In a locking air clamp, two rollers carry the linkage's side thrust into the housing. Each must turn easily under load, since a small piston has to unlock it. Measure from the roller's axis and from the clamp's middle plane, y 0.
- Pin: hard ground journal, 5.985 mm across.
- Side faces: link at y 5.8 mm, retaining disc at y 11.8 mm.
- Track: hardened rail, its face 5.5 mm from the axis, flat from y 6.6 to 13.8 mm.
- At the end of travel the roller rests in a round seat of 5.6 mm radius.
- Load: 560 N while moving out of the lock, 3.1 kN standing still.
- Travel 38.9 mm, about 1 s each way; greased once for life.
- 2,400 a year.

Low friction under 560 N calls for rolling elements, and the room between journal and rail is only 2.5 mm. Needles of 1 mm take the inner part: a bore of 8 mm leaves space for 21 of them round the journal. The ring keeps a 1.5 mm wall and an outside diameter of 11 mm.

It is 5.8 mm wide, which leaves 0.1 mm to each neighbour. The outer edges have 0.3 mm chamfers, so 4.8 mm of tread lies on the rail's flat. At 3.1 kN the contact reaches 0.418 x √(3,125 x 210,000 / (4.8 x 5.5)) = about 2,100 MPa. Only hardened steel stands that.

The roller is turned from 100Cr6 bar, hardened, then ground on both faces, on the tread and in the bore, which is the needles' outer raceway.

The model, in build123d:

```python
"""Roller. Its axis is z, which runs outward from the clamp's middle plane; z = 0 is the face next to the link, 5.9 mm from that plane."""

from build123d import *

PIN_D = 6
NEEDLE_D = 1
NEEDLE_L = 5.8
ROLLER_D = 11
ROLLER_BORE = PIN_D + 2 * NEEDLE_D
LEAD = 0.3
BREAK = 0.2
d = ROLLER_D
bore = ROLLER_BORE
thickness = NEEDLE_L
outer_break = LEAD
inner_break = BREAK

with BuildPart() as solid:
    Cylinder(d / 2, thickness, align=(Align.CENTER, Align.CENTER, Align.MIN))
    if outer_break:
        chamfer(solid.edges().filter_by(GeomType.CIRCLE), outer_break)
    Hole(bore / 2)
    if inner_break:
        chamfer(solid.edges().filter_by(GeomType.CIRCLE).group_by(SortBy.RADIUS)[0], inner_break)

result = solid.part
```
